A flat case holds the live ends of three wires at 56 V, two compressed springs and a block that slides between them. Design its cover, ten a year.

Datum is the middle of the case's front edge, on its rim. The case is 114 mm long and 76 mm wide, with 3 mm corner radii. Pilot holes for 2.9 mm screws lie at (6, ±7) and (89.25, ±34). The sliding block passes 0.25 mm below the rim, between x = 47 and 89, so nothing may reach down there. Behind it, from x = 92.5 to 112.5, is an open bay 73 mm wide with loose leads, where the cover may reach down 3 mm.

The springs are held by other pieces; the cover sees only handling. It must come off for service and go back in the same place.

Handling is the lid's only load, but a plain plate of 1.5 mm is too soft for it. Over the block its nearest supports in the case stand some 40 mm apart. With PA12 at 1700 MPa such a plate's stiffness is 569 N mm, and a thumb's 30 N bends it there by about 0.0116 x 30 x 40² / 569 = 1 mm. The block has 0.25 mm, so the lid would rub on it and brake it. The plate is therefore 4 mm thick, with 2.9 x 13 mm screws, which reach 9 mm into pilot holes 9.5 mm deep. Under the same thumb it sags 0.23 mm at most, even if the case's outer walls alone bear it. It is printed in PA12 powder, face down, and needs no tool for ten pieces.

It covers the whole 114 x 76 mm outline, so no live terminal can be touched. Four 3.4 mm holes leave the 2.9 mm screws some play, and something else has to locate the lid.

That is a rectangular lip in the rear bay, where it can't foul the sliding block. It is 19.5 x 72.5 mm outside, 0.25 mm clear of the bay on every side, 1.2 mm wide and 2 mm deep. Its middle is open for the leads. A 0.4 mm chamfer round its lower edge leads it in. Over the springs and the block the underside stays flat.

The model, in OpenSCAD:

```openscad
// Tail lid. Its underside lies on z = 0, with a lip in the bay behind the posts.

$fn = 96;

PITCH = 10;
LEAD_IN = 0.4;
PLAY = 0.25;
WALL = 1.5;
CASE_CORNER = 3;
POST_D = 6.5;
LIP = [1.2, 2];  // width and height of the rim that locates a lid
SCREW_HOLE = 3.4;
TENSIONER_ROOM = 12;
TENSIONER_LANES = 1.4;
SPRING_D = 14.5;
SPRING_FITTED = 76;
TAIL_BAY = 39;
TAIL_ROOM = SPRING_D + 4 * PLAY;
TAIL_L = 114;
TAIL_W = TAIL_BAY + 2 * TAIL_ROOM + 4 * WALL;
TAIL_FRONT = 3;
TAIL_LID_T = 4;  // a thumb can't press a plate of this thickness onto the sliding block; it takes 2.9 x 13 screws
BLOCK_AT = TAIL_FRONT + SPRING_FITTED;
BLOCK_EAR = 7;
TAIL_POSTS = [for (side = [-1, 1]) [BLOCK_AT + BLOCK_EAR + POST_D / 2, side * (TAIL_W - POST_D - WALL) / 2]];
TAIL_SCREWS = concat(
    [for (side = [-1, 1]) [TENSIONER_ROOM / 2, side * PITCH * TENSIONER_LANES / 2]],
    TAIL_POSTS
);

start = BLOCK_AT + BLOCK_EAR + POST_D;
length = TAIL_L - WALL - start - 2 * PLAY;
width = TAIL_W - 2 * WALL - 2 * PLAY;
eps = 0.01;

module plate() {
    linear_extrude(TAIL_LID_T)
        difference() {
            translate([CASE_CORNER, CASE_CORNER - TAIL_W / 2])
                offset(r = CASE_CORNER)
                    square([TAIL_L - 2 * CASE_CORNER, TAIL_W - 2 * CASE_CORNER]);
            for (p = TAIL_SCREWS)
                translate(p) circle(d = SCREW_HOLE);
        }
}

// A block centred on x and y, from z = bottom to z = top
module block(l, w, bottom, top) {
    translate([-l / 2, -w / 2, bottom]) cube([l, w, top - bottom]);
}

module lip() {
    difference() {
        // The lower outer edges are chamfered by LEAD_IN
        hull() {
            block(length, width, LEAD_IN - LIP[1], eps);
            block(length - 2 * LEAD_IN, width - 2 * LEAD_IN, -LIP[1], eps);
        }
        block(length - 2 * LIP[0], width - 2 * LIP[0], -LIP[1] - 1, 1);
    }
}

union() {
    plate();
    translate([start + PLAY + length / 2, 0, 0]) lip();
}
```
